In each pole of a 63 A three-pole circuit breaker, a steel plunger 5.8 mm across and 11 mm long slides 3.3 mm down inside the trip coil; this part guides it, stops its return under a 4.2 N spring and centres a fixed core. Measured up the coil's axis from the outer face of the steel yoke's lower leg, that leg is 1.5 mm thick, the upper leg lies at 16.2 to 17.7 mm with an 8.1 mm hole, the 6.25 mm core ends at 6 mm, the plunger's lower face rests at 9.3 mm and the chamber's end wall stands at 22.1 mm. The coil has a bore of 8.3 mm and carries the load current in air of up to 70 °C; 300,000 are needed a year.

The yoke's hole and the plunger leave about 1 mm for a wall, so this is a thin tube, injection moulded in glass-filled PBT, which stays stiff beside a warm coil. Outside it is 8 mm, to pass the yoke and the coil.

The bore tapers from 6.2 mm at the core to 5.98 mm at the closed end. That is draft for the core pin, and it still leaves the plunger 0.18 mm at the tightest place. The lower 4.5 mm stays straight at 6.2 mm, so the 6.25 mm core presses in.

A roof at 20.3 mm stops the plunger: 20.3 − 11 = 9.3 mm, which sets the 3.3 mm air gap. A 2 mm hole in it lets air in behind the moving plunger.

The 9.4 mm head cannot pass the 8.1 mm hole. Its shoulder rests on the upper leg while the tube's other end stands on the lower one, so the bobbin cannot slip down, and the pressed-in core keeps it from rising.

The model, in FreeCAD:

```python
"""Bobbin."""

import FreeCAD as App
import Part
from FreeCAD import Vector

YOKE_Y = (13.3, 31)
YOKE_T = 1.5
BORE = 6.2
BOBBIN_D = 8
CORE_L = 6
AIR_GAP = 3.3
PLUNGER_L = 11

top, roof = YOKE_Y[1] - YOKE_Y[0], CORE_L + AIR_GAP + PLUNGER_L
profile = [(BORE / 2, YOKE_T), (BOBBIN_D / 2, YOKE_T), (BOBBIN_D / 2, top), (4.7, top), (4.7, roof + 1), (1, roof + 1), (1, roof),
           (BORE / 2 - 0.11, roof), (BORE / 2, CORE_L)]
points = [Vector(x, 0, z) for x, z in profile]
face = Part.Face(Part.makePolygon(points + points[:1]))
bobbin = face.revolve(Vector(0, 0, 0), Vector(0, 0, 1), 360)

result = bobbin
Part.show(result)
```
